Design the ring that joins tyre and motor in a sealed hub-motor wheel. All sizes run from the wheel's axis and middle plane.

Inside it is bonded the motor's magnet ring, 145.94 across and 14 to each side, which must find its place by itself from the outboard end. Both ends take a hub cover: a 145.94 spigot reaching in to 20, a flange face at 24, and six M4 screws on a 156 circle at 15, 75 degrees and so on. They go in 9 mm. Outside sits a tubeless tyre with a 165 seat, at 1.5 bar, its beads held endways by the inboard cover's flange and by a separate bead ring outboard, both 188 across with their faces at 24. Its valve has an M5 stem 6 long and enters the inboard end at radius 77.7, at 45 degrees. The motor gives 27 N m at most, and the tyre carries 196 N standing. Wet roads; 400 a year.

Everything on this part is round and must run true together, so it is turned from 6061-T6 tube, which stands water bare. The bore is 146, the tyre seat 164.8, and the width 48, so the covers' flanges land at 24 each side.

A step 3 mm high inside, from 14 to 19 inboard, stops the magnet ring in the right place while the glue sets. The bond is hardly loaded: 27 N m at 73 mm is 370 N over 12,800 mm².

A well 20 wide and 5.9 deep runs round the outside. The valve's 2.5 mm bore opens into it, so air reaches the tyre without a cross hole. The M4 holes are blind and end 1.6 mm short of the well, so no air leaks along the screws. The valve sits midway between two of them.

The model, in CadQuery:

```python
"""Rim."""

import math
import cadquery as cq

PITCH = {2: 0.4, 3: 0.5, 4: 0.7, 5: 0.8, 6: 1.0, 8: 1.25}  # ISO coarse threads


def ring_of(radius, count, start=0):
    return [(radius * math.cos(math.radians(start + k * 360 / count)), radius * math.sin(math.radians(start + k * 360 / count))) for k in range(count)]


RIM_W, RIM_BORE = 24, 73
RIM_R = 82.4
LIP_BORE, LIP = 70, (-19, -14)
RIM_SCREWS, RIM_THREAD = ring_of(78, 6, 15), 11
RIM_WELL, RIM_WELL_R = (-10, 10), 76.5
VALVE_AT = ring_of(77.7, 1, 45)
VALVE_THREAD = 7
VALVE_BORE = 2.5
SIDE_R = 94


def band(r0, r1, z0, z1):
    """A plain ring or groove."""
    return cq.Workplane("XY").workplane(offset=z0).circle(r1).circle(r0).extrude(z1 - z0)


def tapped(points, d, depth):
    """Blind tapped holes down from the top face, with the run-out of their tap drill."""
    top = cq.Workplane("XY").workplane(offset=RIM_W).pushPoints(points)
    thread = top.circle(d / 2).extrude(-depth)
    drill = (
        cq.Workplane("XY")
        .workplane(offset=RIM_W)
        .pushPoints(points)
        .circle((d - PITCH[d]) / 2)
        .extrude(-(depth + 2 * PITCH[d]))
    )
    return thread.union(drill)


rim = (
    band(RIM_BORE, RIM_R, -RIM_W, RIM_W)
    .edges("%CIRCLE").edges(cq.selectors.RadiusNthSelector(0)).chamfer(0.8)
    .edges("%CIRCLE").edges(cq.selectors.RadiusNthSelector(-1)).chamfer(0.5)
    .union(band(LIP_BORE, RIM_BORE + 1, *LIP))
)

screws = tapped(RIM_SCREWS, 4, RIM_THREAD)
rim = rim.cut(screws).cut(screws.mirror("XY"))
rim = rim.cut(band(RIM_WELL_R, SIDE_R, *RIM_WELL))

valve_bore = (
    cq.Workplane("XY")
    .workplane(offset=-RIM_W)
    .pushPoints(VALVE_AT)
    .circle(VALVE_BORE / 2)
    .extrude(RIM_W + RIM_WELL[0] + 1)
)
rim = rim.cut(tapped(VALVE_AT, 5, VALVE_THREAD).mirror("XY")).cut(valve_bore)

result = rim
```
